Between a climbing robot's axle and its wheel rim, one piece has to pass on 6 N·m, forward and back; the rim itself is centred and held on the axle's end. From the inner face of the rim's 2 mm web, the 12 mm axle runs back through the piece, with a 4 × 4 × 10 mm key centred 5.5 mm behind the face and standing 1.5 mm proud of the shaft. The web has three 4.5 mm holes on a 32 mm circle, the rim is 69.6 mm wide inside, and the gearbox's seal housing, which doesn't turn, begins 12 mm behind the face. The wheel comes off for service in the rain. Per year, 240 are needed.

Torque enters at the key and leaves through three screws, so the piece is a short boss with a flange. 6 N·m puts 1 kN on the key: over 1.8 × 6 mm of straight flank that is 93 MPa, which 6061 stands. The three screws see only 125 N each.

The boss is 21 mm in diameter, which leaves 2.7 mm of wall over the keyway. At 11 mm long it covers the whole key and stays 1 mm clear of the seal housing. The flange is 42 mm in diameter and 5 mm thick, with three M4 threads right through it, about seven turns each.

It is turned from bar, its bore is reamed so that it slides on the axle, the keyway is broached, and the threads are tapped in a jig. Anodising protects it from rain. It has no shoulder against the axle, since the rim already sets its place.

The part in build123d (millimetres):

```python
"""Hub. z runs outward along the axle, and the inner face of the rim's web lies at z = 41."""

from math import cos, radians, sin
from build123d import *

AXLE_BEARING = (12, 24, 6)
AXLE_D = AXLE_BEARING[0]
AXLE_END = 42
KEY_W = 4
KEYWAY_TO = 7.8
WEB_RECESS = 1
WEB_V = AXLE_END - WEB_RECESS
HUB_D, HUB_BOSS, HUB_L, HUB_FLANGE, HUB_PCD = 42, 21, 11, 5, 32


def polar(r, angle):
    return r * cos(radians(angle)), r * sin(radians(angle))


def ring_of(r, count, start=0):
    return [polar(r, start + 360 * k / count) for k in range(count)]


def facing(at, way, x_dir=None):
    """A place whose z axis points along way."""
    return Plane(origin=at, z_dir=way, x_dir=x_dir or ((0, 1, 0) if way[0] else (1, 0, 0))).location


UP, DOWN = (0, 0, 1), (0, 0, -1)
HUB_SCREWS = ring_of(HUB_PCD / 2, 3, 180)
FROM_BASE = (Align.CENTER, Align.CENTER, Align.MIN)


def block(x, y, z, mode=Mode.ADD):
    """A box between two values on each axis."""
    with Locations((min(x), min(y), min(z))):
        Box(abs(x[1] - x[0]), abs(y[1] - y[0]), abs(z[1] - z[0]), align=Align.MIN, mode=mode)


def pegs(d, length, starts, way=UP, mode=Mode.ADD):
    """Cylinders that run from each start along way."""
    with Locations(*[facing(at, way) for at in starts]):
        Cylinder(d / 2, length, align=FROM_BASE, mode=mode)


def bores(d, depth, mouths, way=DOWN):
    pegs(d, depth, mouths, way, Mode.SUBTRACT)


def at_height(points, z):
    return [(x, y, z) for x, y in points]


def outline(points, plane=Plane.XY, rounds=()):
    """A closed polygon; rounds gives (corner number, radius)."""
    with BuildSketch(plane) as sketch:
        Polygon(*points, align=None)
        for number, radius in rounds:
            fillet(sketch.vertices().sort_by_distance((*points[number], 0))[0], radius)
    return sketch.sketch


def turned(points, mode=Mode.ADD):
    """The profile (radius, z) revolved about z."""
    revolve(outline(points, Plane.XZ), Axis.Z, mode=mode)


def keyed_bore(low, high):
    bores(AXLE_D, high - low, [(0, 0, high)])
    block((0, KEYWAY_TO), (-KEY_W / 2, KEY_W / 2), (low, high), Mode.SUBTRACT)


HUB_PROFILE = [(AXLE_D / 2 + 0.5, WEB_V - HUB_L), (HUB_BOSS / 2 - 0.5, WEB_V - HUB_L), (HUB_BOSS / 2, WEB_V - HUB_L + 0.5), (HUB_BOSS / 2, WEB_V - HUB_FLANGE), (HUB_D / 2, WEB_V - HUB_FLANGE),
               (HUB_D / 2, WEB_V), (AXLE_D / 2, WEB_V), (AXLE_D / 2, WEB_V - HUB_L + 0.5)]

with BuildPart() as hub:
    turned(HUB_PROFILE)
    keyed_bore(WEB_V - HUB_L, WEB_V)
    bores(4, HUB_FLANGE, at_height(HUB_SCREWS, WEB_V))

result = hub.part
```
